The forearm of a welding robot carries the wrist and its two motors, and rolls ±190°. Its rear bolts to a 130 mm drive flange with a 96 mm spigot and eight M5 threads on a 119 mm circle; a 5 mm dowel at the top of that circle clocks it. Gauge pins of 4 and 3 mm through the forearm zero its roll and the wrist's bend. The wrist's bend axis lies crosswise, 537 mm ahead of that face. The wrist is 65 mm wide there and bends 110° up and 130° down; its barrel, 67 mm in diameter and centred 45 mm above the axis, flares to 80 mm diameter 64 mm ahead of the axis. When the wrist bends fully up, its 18 mm torch cable passes between it and the fork's root. The wrist hangs on two 56 mm spigots, whose flanges (74 and 70 mm) seat 40.5 and 42 mm from the middle plane, with twelve M3 screws on a 62 mm circle and eight on a 64 mm circle. The motors, 38 mm square and 95 mm long, drive belts along both sides, under 15 mm deep covers; overall width is limited to 160 mm. Wrist and load weigh 10 kg, centred up to 130 mm from the bend axis. 1,500 a year.

A long hollow beam with a fork at its end is a natural casting. A356 keeps the rolling mass low, and sand moulds with two cores, one for the tube and one for the fork, suit 1,500 a year.

The tube tapers from about 107 mm behind to 81 mm, following the bending moment, with a wall of about 8 mm behind and 6 mm in the slim part. Inside the slim part there is 69 mm, too little for two 38 mm motors side by side. They lie crosswise instead, 174 and 129 mm behind the bend axis, each in a window in the cheek.

The fork's gap is 70 mm, which leaves the wrist's hub 2 to 3 mm on either side, but its 67 mm barrel only 1.5 mm when that swings in between the cheeks. Cut-outs of 84 mm let its 80 mm flare swing in when it bends fully up.

The torch cable's way is too tight as drawn. With the wrist fully up, the fork's root lies 50.9 mm from the barrel's axis at the flare, which leaves 50.9 − 40 = 11 mm in the middle plane for an 18 mm cable. It fits only in the corner beside a cheek, where it needs √(49² − 26²) + 9 = 50.5 mm. The 0.4 mm to spare is less than a sand casting holds, so the cable can be pinched. Above the front motor, the root and the core's wall behind it must go 3 mm further back.

Both 56 mm bores are finished in one pass, so the wrist's bearings line up. The cover seats stand 59 and 53 mm out; with covers the width stays under 145 mm. A 66 × 40 mm hatch gives access to the motor plugs.

CAD program (build123d, mm):

```python
"""Forearm.

x runs forward along the roll axis from the elbow, so the drive flange's face lies at x = 179; y = 0 is the middle plane
and z points up. J4 is the forearm's roll, J5 the wrist's bend and J6 its twist.
"""

import math
from typing import NamedTuple
from build123d import *
from build123d.topology import SkipClean

FORE = 716  # elbow to bend axis, along the roll axis
J6_UP = 45  # twist axis above the bend axis
J5_UPWARD = -110
DRAFT = 1.5
STOCK = 2.5  # on cast faces that are machined
LEAD = 0.5  # lead-in chamfer
DOWEL_PLAY = 0.03
DRILL_POINT = 140
PITCH = {3: 0.5, 4: 0.7, 5: 0.8, 6: 1, 8: 1.25, 10: 1.5, 12: 1.5, 16: 1.5, 20: 1.5, 32: 1.5}
TAP_DRILL = {3: 2.5, 4: 3.3, 5: 4.2, 6: 5, 8: 6.8, 10: 8.5, 12: 10.5, 16: 14.5, 20: 18.5, 32: 30.5}
CLEAR = {3: 3.4, 4: 4.5, 5: 5.5, 6: 6.6, 8: 9, 10: 11}


def level(z, way=1, x=0, y=0):
    """A plane that looks up (or down)."""
    return Plane((x, y, z), (1, 0, 0), (0, 0, way))


def flank(y, way, x=0, z=0):
    """A plane that looks along y; on it lie (x, z) if way is -1, and (x, -z) if it is 1."""
    return Plane((x, y, z), (1, 0, 0), (0, way, 0))


def front(x, way=1, y=0, z=0):
    """A plane that looks along x; on it lie (-z, y) if way is 1."""
    return Plane((x, y, z), (0, 0, -1), (way, 0, 0))


def polar(r, angle, about=(0, 0)):
    return about[0] + r * math.cos(math.radians(angle)), about[1] + r * math.sin(math.radians(angle))


def ring(d, count, start=0):
    return [polar(d / 2, start + 360 * k / count) for k in range(count)]


def grid(w, h):
    return [(-w / 2, -h / 2), (w / 2, -h / 2), (w / 2, h / 2), (-w / 2, h / 2)]


def flipped(points):
    """The same pattern as seen from the other side."""
    return [(u, -v, *rest) for u, v, *rest in reversed(points)]


def oblong(u0, u1, v0, v1, r):
    return [(u0, v0, r), (u1, v0, r), (u1, v1, r), (u0, v1, r)]


def outline(corners, grow=0.0):
    """A face from anticlockwise corners (u, v, radius), grown all round."""
    points, arcs = [Vector(u, v) for u, v, _ in corners], []
    for k, (p, (_, _, r)) in enumerate(zip(points, corners)):
        a, b = (p - points[k - 1]).normalized(), (points[(k + 1) % len(points)] - p).normalized()
        turn = math.atan2(a.cross(b).Z, a.dot(b))
        out = (Vector(a.Y, -a.X) + Vector(b.Y, -b.X)).normalized()
        p, r = p + out * (grow / math.cos(turn / 2)), r and max(r + math.copysign(1, turn) * grow, 1)
        run = r * abs(math.tan(turn / 2))
        arcs.append((p - a * run, p - out * math.copysign(r / math.cos(turn / 2) - r, turn), p + b * run))
    edges = []
    for (a, m, b), following in zip(arcs, arcs[1:] + arcs[:1]):
        if (a - b).length > 1e-6:
            edges.append(Edge.make_three_point_arc(a, m, b))
        if (following[0] - b).length > 1e-6:
            edges.append(Edge.make_line(b, following[0]))
    return Face(Wire(edges))


def wrap(circles, grow=0.0):
    """The face inside a band laid anticlockwise round circles (u, v, radius)."""
    circles = [(u, v, r + grow) for u, v, r in circles]
    if len(circles) == 1:
        return Face(Wire.make_circle(circles[0][2], level(0, 1, *circles[0][:2])))
    pairs = list(zip(circles, circles[1:] + circles[:1]))
    leave = [math.degrees(math.atan2(b[1] - a[1], b[0] - a[0]) - math.acos((a[2] - b[2]) / math.dist(a[:2], b[:2])))
             for a, b in pairs]
    edges = []
    for k, (a, b) in enumerate(pairs):
        sweep = (leave[k] - leave[k - 1]) % 360
        edges.append(Edge.make_three_point_arc(*(polar(a[2], leave[k - 1] + sweep * t, a) for t in (0, 0.5, 1))))
        edges.append(Edge.make_line(polar(a[2], leave[k], a), polar(b[2], leave[k], b)))
    return Face(Wire(edges))


def disc(d, u=0, v=0):
    return wrap([(u, v, d / 2)])


def half_section(points):
    """The face that a revolve about z turns, from points (diameter, z)."""
    return Face(Wire.make_polygon([(d / 2, 0, z) for d, z in points]))


def steps(z, *lands):
    """Points (diameter, z) of a stepped round from z on; each land is (diameter, z where it ends)."""
    points = []
    for d, end in lands:
        points += [(d, z), (d, end)]
        z = end
    return points


def spun(points, at=Plane.XY):
    """A solid round the normal of a plane, through points (diameter, height)."""
    ends = [[(0, p[1])] if p[0] else [] for p in (points[0], points[-1])]
    return Solid.revolve(half_section(ends[0] + list(points) + ends[1]), 360, Axis.Z).moved(at.location)


def prism(face, at, high):
    return Solid.extrude(face, (0, 0, high)).moved(at.location)


def drafted(face, at, high, edge=0, draft=DRAFT):
    """A pad that rises from a plane with draft, its top edge rounded."""
    pad = Solid.extrude_taper(face, (0, 0, high), draft)
    if edge:
        pad = pad.fillet(edge, pad.edges().group_by(Axis.Z)[-1])
    return pad.moved(at.location)


def parted(face, near, far, edge=0, draft=DRAFT):
    """A side view (x, z) drawn out to both sides of the parting plane y = 0."""
    return drafted(face, Plane.XZ, near, edge, draft).fuse(drafted(face, Plane.XZ, far, edge, draft).mirror(Plane.XZ))


class Seat(NamedTuple):
    """A round face or bore whose floor lies on the plane; fit: it locates something; lead: height of a chamfered mouth."""
    name: str
    at: Plane
    d: float
    high: float
    fit: bool = False
    lead: float = 0

    def face(self):
        return disc(self.d)

    def solids(self):
        if not self.lead:
            return [spun(steps(0, (self.d, self.high)), self.at)]
        return [spun([(self.d, 0), (self.d, self.lead - LEAD), (self.d + 4 * LEAD, self.lead + LEAD)], self.at)]


class LineBore(Seat):
    """One pass of the boring head through bores that must run in line."""


class Pocket(NamedTuple):
    """A milled face or pocket inside a band round circles, its floor on the plane."""
    name: str
    at: Plane
    circles: list
    high: float

    def face(self):
        return wrap(self.circles)

    def solids(self):
        return [prism(self.face(), self.at, self.high)]


class Holes(NamedTuple):
    """Holes from the plane down: drilled, reamed or tapped; spot: (diameter, height) of a counterbore above the plane."""
    name: str
    at: Plane
    points: list
    d: float
    depth: float
    kind: str = "drill"
    spot: tuple = ()
    point: float = DRILL_POINT

    @property
    def drill(self):
        """Diameter and full depth of the drilled hole."""
        if self.kind == "tap":
            return TAP_DRILL[self.d], self.depth + 2.5 * PITCH[self.d]
        return (round(self.d) - (0.2 if self.d < 13 else 0.5), self.depth + 1) if self.kind == "ream" else (self.d, self.depth)

    def places(self, lift=0):
        return [self.at.location * Pos(u, v, lift) for u, v in self.points]

    def solids(self):
        d, depth = self.drill
        point = d / 2 / math.tan(math.radians(self.point / 2)) if d <= 25 else 0
        lands = [(d, -self.depth)] * (self.kind != "drill") + ([(self.d, 0), self.spot] if self.spot else [(self.d, 0.5)])
        hole = spun([(0, -depth - point)] + steps(-depth, *lands))
        return [hole.moved(place) for place in self.places()]


class BackFaces(NamedTuple):
    """Screw seats behind a flange, scalloped from the side by a disc cutter; the plane looks at the spindle."""
    name: str
    at: Plane
    points: list
    d: float
    width: float

    def solids(self):
        return [prism(disc(self.d, u, v), self.at, -self.width) for u, v in self.points]


def mating(dowel, at, points, depth):
    """The hole that slips over a dowel."""
    return Holes(dowel.name, at, points, dowel.d + DOWEL_PLAY, depth, "ream")


def machine(builder, features):
    """Takes the features, one by one, off the part that is being built."""
    part = builder.part
    with SkipClean():
        for feature in features:
            part = part.cut(*feature.solids())
    add(part, mode=Mode.REPLACE)


def tie_bridge(x, z, angle=0):
    """A cast bridge for a cable tie, in the parting plane; the harness lies on its back at (x, z)."""
    side = outline(oblong(-12, 12, -24, 0, 4)) - outline(oblong(-6, 6, -10.5, -4.5, 2.9))
    return prism(Pos(x, z) * Rot(0, 0, angle) * side, flank(3, -1), 6)


def rounded(u0, u1, v0, v1, r):
    """The corner circles of a rectangle."""
    return oblong(u0 + r, u1 - r, v0 + r, v1 - r, r)


J4_FACE = 186
COLLAR = 179
NECK = 193
J4_PILOT = 96
COLLAR_D = 130
COLLAR_BOLTS = ring(119, 8, 22.5)
J5_CASE = 40.5
J5_BODY = 56
J5_RIM = 74
J5_CASE_BOLTS = ring(62, 12, 15)
TRUNNION_SEAT, TRUNNION_D, TRUNNION_BOLTS = 42, 70, ring(64, 8, 22.5)
J6_D = 80
J4_ZERO = [polar(60.5, 135)]
J5_ZERO = [(-17, 36)]
FOREARM_ROWS = [(NECK - 2, 108), (230, 107), (295, 98), (380, 86), (440, 81), (494, 82), (535, 83)]  # x, diameter
FOREARM_WALL = 6
FORK_FROM, FORK_R, FORK_HALF, FORK_GAP, COVER_SEAT = FORE - 209, 42.5, 48, 35, 53
FORK_ROOT = FORE - 103.5  # the torch cable passes here when the wrist bends fully up
J5_MOTOR_X, J6_MOTOR_X, WRIST_MOTOR_Y = FORE - 174, FORE - 129, 50
J5_RISE = 6  # the far cheek holds the J5 gear, and its motor, belt and cover stand this much further out
BELT_COVER_TAIL = 34
TAIL_BACK = 4  # a cover's tail is centred this far behind its motor, so that the gasket's land runs unbroken round the motor plate
BELT_COVER_POINTS = [(-92, -26), (-44, -28), (-44, 28), (-92, 26)]
PLATE_LONG = 62
PLATE_WIDE = 42
PLATE_CORNER = 16
PLATE_SCREW = 25.5
TENSION = 1
PLUG_HATCH, FOREARM_BRIDGE = flank(44, 1, FORE - 260), (FORE - 286, -22)
HATCH_RIM, HATCH_WINDOW = oblong(-44, 44, -27, 27, 8), oblong(-33, 33, -20, 20, 8)
PLUG_HATCH_HOLES = Holes("hatch screws", PLUG_HATCH, grid(77, 36), 4, 7.5, "tap")


def cheek(way, motor, rise, flange_y, flange_d, bolts):
    """One side of the fork: cover seat, reducer or trunnion seat and motor window; the tapped holes come last."""
    seat, flange = flank(way * (COVER_SEAT + rise), way, FORE), flank(way * flange_y, way, FORE)
    plate, long, wide = flank(way * (WRIST_MOTOR_Y + rise), way, motor), PLATE_LONG / 2 + TENSION + 0.5, PLATE_WIDE / 2 + 1
    return [Pocket("cover seat", seat, [(0, 0, FORK_R + 4), (motor - FORE - TAIL_BACK, 0, FORK_R)], 4),
            Seat("flange seat", flange, flange_d + 1, COVER_SEAT + rise - flange_y + 1),
            Seat("pilot bore", flank(way * (FORK_GAP - 2), way, FORE), J5_BODY - 0.2, 10, lead=flange_y - FORK_GAP + 2),
            Pocket("motor plate seat", plate, rounded(-long, long, -wide, wide, PLATE_CORNER), 4),
            Pocket("motor window", flank(way * 38, way, motor), rounded(-21.5, 21.5, -21, 21, 3.5), 13 + rise),
            Seat("encoder recess", flank(-way * 46.5, way, motor), 33, 8),
            Holes("flange screws", flange, bolts, 3, 8.5, "tap"),
            Holes("plate screws", plate, ring(2 * PLATE_SCREW, 2), 3, 11.5, "tap"),
            Holes("cover screws", seat, BELT_COVER_POINTS, 4, 9.5, "tap")]


J5_CHEEK = cheek(1, J5_MOTOR_X, J5_RISE, J5_CASE, J5_RIM, J5_CASE_BOLTS)
J6_CHEEK = cheek(-1, J6_MOTOR_X, 0, TRUNNION_SEAT, TRUNNION_D, TRUNNION_BOLTS)
COLLAR_HOLES = Holes("collar screws", front(COLLAR, -1), COLLAR_BOLTS, CLEAR[5], NECK - COLLAR + 1)
COLLAR_DOWEL = Holes("collar dowel", level(COLLAR - J4_FACE), [polar(59.5, 180)], 5, 4, "ream")  # in the J4 flange
FOREARM_CUTS = [*J5_CHEEK, *J6_CHEEK,
                LineBore("both pilot bores", flank(J5_CASE + 1, -1, FORE), J5_BODY, J5_CASE + TRUNNION_SEAT + 2),
                Holes("J5 zero hole", flank(-COVER_SEAT, -1, FORE), J5_ZERO, 3, COVER_SEAT - FORK_GAP + 1, "ream"),
                Pocket("hatch face", PLUG_HATCH, rounded(-48, 46, -33, 33, 10.5), 4), PLUG_HATCH_HOLES,
                Seat("collar face", front(COLLAR, -1), COLLAR_D + 12, 7),
                Seat("collar bore", front(NECK + 3, -1), J4_PILOT, 18, True, NECK + 3 - COLLAR),
                BackFaces("screw seats", front(NECK, -1), ring(149, 8, 22.5), 40, 6), COLLAR_HOLES,
                mating(COLLAR_DOWEL, COLLAR_HOLES.at, flipped(COLLAR_DOWEL.points), 5),
                Holes("J4 zero hole", COLLAR_HOLES.at, flipped(J4_ZERO), 4, NECK - COLLAR + 4, "ream")]


def cover_outline(motor):
    return [(0, 0, FORK_R - 1), (motor - FORE - TAIL_BACK, 0, BELT_COVER_TAIL)]


def tube(rows):
    """A smooth round body along x through rows (x, diameter)."""
    curve = Edge.make_spline([Vector(x, 0, d / 2) for x, d in rows])
    a, b = Vector(rows[0][0], 0, 0), Vector(rows[-1][0], 0, 0)
    return Solid.revolve(Face(Wire([curve, Edge.make_line(curve @ 1, b), Edge.make_line(b, a), Edge.make_line(a, curve @ 0)])),
                         360, Axis.X)


def forearm_skin():
    with BuildPart() as skin:
        add(tube(FOREARM_ROWS))
        add(spun([(0, COLLAR - 2 * STOCK), (COLLAR_D, COLLAR - STOCK), (COLLAR_D, NECK - LEAD), (COLLAR_D - 4, NECK + 1.5),
                  (100, NECK + 4)], front(0)))
        add(spun([(78, FORK_FROM - 20), (87, FORK_FROM - 14), (87, FORK_FROM + 14)], front(0)))  # band at the fork's root
        for y, z in ring(2, 4):  # ribs that run out of the collar
            root, tip = Vector(NECK - 4, 49 * y, 49 * z), Vector(420, 31 * y, 31 * z)
            add(Solid.make_cone(13, 8, (tip - root).length, Plane(root, z_dir=tip - root)))
        add(parted(wrap([(FORE, 0, FORK_R + 1), (FORK_FROM + 16, 28, 16), (FORK_FROM + 16, -28, 16)]), FORK_HALF, FORK_HALF, 9,
                   1))
        for way, motor, rise in ((1, J5_MOTOR_X, J5_RISE), (-1, J6_MOTOR_X, 0)):
            add(drafted(wrap(cover_outline(motor), 0.6), flank(way * 30, way, FORE), COVER_SEAT + rise + STOCK - 30, draft=1))
        add(spun([(50, -40), (44, -FORK_HALF - 3)], flank(0, 1, J5_MOTOR_X)))  # swelling over the J5 encoder
        add(drafted(outline(HATCH_RIM, 1), PLUG_HATCH.offset(-22), 22 + STOCK))
    return skin.part


def forearm_rooms():
    """The tube with the motor room; the gap of the fork."""
    with BuildPart() as room:
        add(tube([(COLLAR - 45, 91), (NECK, 91), *[(x, d - 2 * FOREARM_WALL) for x, d in FOREARM_ROWS[2:]]]))
        add(parted(outline([(FORK_FROM + 9, -36, 12), (FORK_ROOT - 5, -36, 6), (FORK_ROOT - 5, 7, 6), (FORK_ROOT - 15.5, 36, 6),
                            (FORK_FROM + 9, 36, 12)]), 41, 41))
        for way, motor in ((1, J5_MOTOR_X), (-1, J6_MOTOR_X)):
            add(drafted(outline(oblong(-18, 18, -17, 17, 6)), flank(way * 30, way, motor), 50))
        extrude(PLUG_HATCH.offset(-24) * outline(HATCH_WINDOW), 50)
        add(tie_bridge(*FOREARM_BRIDGE), mode=Mode.SUBTRACT)
    with BuildPart() as gap:
        extrude(Plane.XZ * outline([(FORK_ROOT, -70, 0), (FORE + 70, -70, 0), (FORE + 70, 70, 0), (FORK_ROOT - 16, 70, 0),
                                    (FORK_ROOT - 16, 47, 0), (FORK_ROOT, 5, 10)]), FORK_GAP, both=True)
        add(parted(disc(J5_BODY - 4, FORE), 75, 75))
        # relief for the wrist's flare, bent fully up
        add(Pos(FORE, 0, 0) * Rot(0, J5_UPWARD - 2, 0) * spun([(66, 50), (J6_D + 4, 62), (J6_D + 4, 100)], front(0, 1, 0, J6_UP)))
    return room.part, gap.part


skin = forearm_skin()
rooms = forearm_rooms()
features = FOREARM_CUTS

with BuildPart() as piece:
    add(skin)
    for room in rooms:
        add(room, mode=Mode.SUBTRACT)
    machine(piece, features)

result = piece.part
```
